Both ends of a substation's pitched roof, 400 a year in all, have to be shut by a plate that keeps rain and wind out of the space over the ceiling. Seen from the end, with the wall's top and the roof's middle as zero, the roof's outer surfaces rise from 100 mm at the eaves, 1200 mm out on each side, to 270 mm at the ridge, and the eave's upper edge is rounded by 8 mm. The roof sheets' raw ends stand 2 mm behind the roof's end face and have a 30 mm lip along the bottom of each eave, a flat soffit begins 30 mm behind that face at the height of the wall's top, and a storm of 35 m/s presses with 770 Pa.

The raw ends of the roof sheets are what rain would find first, so the plate covers them instead of fitting between them. Its outline follows the roof's outer surfaces exactly: 2400 mm wide, 100 mm high at the eaves and 270 mm at the ridge, with the same 8 mm rounding at the corners. The seam then runs along the outer edge, where it is easy to weld and dress.

Along the bottom a 30 mm lip turns inward and meets the soffit's edge. It stiffens the long lower edge too. The lip and its bend stop 30 mm short of each end, because the roof sheets' own lips lie there. Over those 30 mm the plate's face runs flat down to the height of the wall's top, with the lower corners rounded by 8 mm like the eave's lower edge. If it ended level with the top of the bend, 5 mm higher, a slit 3 mm high and about 25 mm long would stay open to rain and wind over each roof sheet's 2 mm lip, and the lip's raw end would lie bare. Only a relief slit 1 mm wide and 6 mm high parts the face from the bend, and the weld shuts that.

The wind's push is only 0.44 m² × 770 Pa = 340 N, spread along welded edges, so 2 mm sheet is plenty. It is DC01, laser cut, folded once and painted with the roof.

CAD program (FreeCAD, mm):

```python
"""Gable."""

import FreeCAD as App
import Part
from FreeCAD import Vector

WIDTH = 2200
SKIN = 2
BEND = 3
LONG_BEND = 6
FOLD = BEND + SKIN
SLIT_W, SLIT_H = 1, FOLD + 1  # relief beside the bend, shut by the weld
EAVE, FASCIA, RIDGE, EAVE_LIP = 100, 100, 270, 30
ROOF_W = WIDTH + 2 * EAVE
RIGHT = Vector(1, 0, 0)
IN = Vector(0, 1, 0)


def prism(points, way):
    """Extrudes a polygon by a vector."""
    return Part.Face(Part.makePolygon(points + points[:1])).extrude(way)


def round_edge(shape, middle, r):
    """Rounds the edge that has its middle at a point."""
    return shape.makeFillet(r, [e for e in shape.Edges if e.CenterOfMass.distanceToPoint(middle) < 0.01])


edge = ROOF_W / 2

# Folded sheet, with its section in (y, z)
section = [(0, RIDGE), (0, 0), (EAVE_LIP, 0), (EAVE_LIP, SKIN), (SKIN, SKIN), (SKIN, RIDGE)]
p = prism([Vector(-edge, y, z) for y, z in section], RIGHT * ROOF_W)
p = round_edge(p, Vector(0, 0, 0), BEND + SKIN)
p = round_edge(p, Vector(0, SKIN, SKIN), BEND)

# Notches at the ends of the lip; the face runs down flat there, beside a relief slit
for x in (-edge, edge):
    p = p.cut(Part.makeBox(2 * EAVE_LIP, EAVE_LIP, 2 * SLIT_H, Vector(x - EAVE_LIP, 0, -SLIT_H)))
    p = p.fuse(Part.makeBox(2 * (EAVE_LIP - SLIT_W), SKIN, 2 * SLIT_H, Vector(x - EAVE_LIP + SLIT_W, 0, -SLIT_H)))

# Gable outline in (x, z)
outline = [(-edge, 0), (edge, 0), (edge, FASCIA), (0, RIDGE), (-edge, FASCIA)]
gable = prism([Vector(x, 0, z) for x, z in outline], IN * EAVE_LIP)
for x in (-edge, edge):
    for z in (0, FASCIA):
        gable = round_edge(gable, Vector(x, EAVE_LIP / 2, z), LONG_BEND + SKIN)
p = p.common(gable)

result = p.removeSplitter()
Part.show(result)
```
